- Holds a rubber strip against the rear skirt of a grain sweep. The strip wipes the floor as the sweep creeps forward.
- Datum: the floor, and the first bolt.
- The skirt's outer face is vertical. It runs from 82 mm before the first bolt to 686 mm after it, and its lower edge is 43 mm up.
- Three 5/16 in carriage bolts come out through skirt and strip, 53 mm up, at 0, 305 and 610 mm.
- The strip is 6 mm thick and 63.5 mm high. Its lower edge is 12 mm up, and it can be let down 12 mm on slots.
- The strip must stay free to bend near the floor, and grain should not pack behind its top edge.
- Dust and chaff; 400 needed yearly.

Three bolts alone would let the rubber gape between them, 305 mm apart. A steel strip as long as the skirt, 768 mm, spreads their grip.

It is 2.66 mm S235, laser cut, bent and powder coated. Its lower edge is 32 mm above the floor, which leaves 20 mm of rubber free to bend, or 32 mm once the rubber is let down.

The flat part ends 2 mm above the rubber. From there a 12 mm lip leans in by 25 degrees. It comes within about 0.7 mm of the skirt before coating, so it roofs the slit where grain would pack, and it stiffens the strip between the bolts.

The model, in CadQuery:

```python
"""Drag clamp, lying flat: x runs along the skirt from the first bolt, y is the height above the floor, z points away from the rubber."""

from math import cos, radians, sin
import cadquery as cq

SHEET = 2.66
PLAY = 0.8  # round a bolt
UNC = {"5/16": (7.94, 18, 12.7, 7.2, 18, 4.2), "3/8": (9.53, 16, 14.3, 8.8, 21, 4.8), "1/2": (12.7, 13, 19, 11.4, 27, 6.4),
       "5/8": (15.88, 11, 23.8, 13.9, 33, 8), "3/4": (19.05, 10, 28.6, 16.3, 40, 9.5)}
SKIRT_X, SKIRT_Z, MOUTH_X = 686, 43, -82
DRAG_H = 63.5
DRAG_Z = 12
DRAG_HOLES = [(x, SKIRT_Z + 10) for x in (0, 305, 610)]

top = DRAG_Z + DRAG_H + 2


def bend(radius, angle, along=0):
    """A point of the section at that radius and angle of the bend, or further along the flange."""
    a = radians(angle)
    return (top + radius * sin(a) + along * cos(a), -SHEET + radius * cos(a) - along * sin(a))


# The bent section, along the whole length
clamp = (
    cq.Workplane("YZ", origin=(MOUTH_X, 0, 0))
    .moveTo(32, 0)
    .lineTo(top, 0)
    .threePointArc(bend(SHEET, 12.5), bend(SHEET, 25))
    .lineTo(*bend(SHEET, 25, 12))
    .lineTo(*bend(2 * SHEET, 25, 12))
    .lineTo(*bend(2 * SHEET, 25))
    .threePointArc(bend(2 * SHEET, 12.5), (top, SHEET))
    .lineTo(32, SHEET)
    .close()
    .extrude(SKIRT_X - MOUTH_X)
)

# Square holes for carriage bolts
square = UNC["5/16"][0] + PLAY
holes = cq.Workplane("XY", origin=(0, 0, -1)).pushPoints(DRAG_HOLES).rect(square, square).extrude(SHEET + 2)

result = clamp.cut(holes)
```
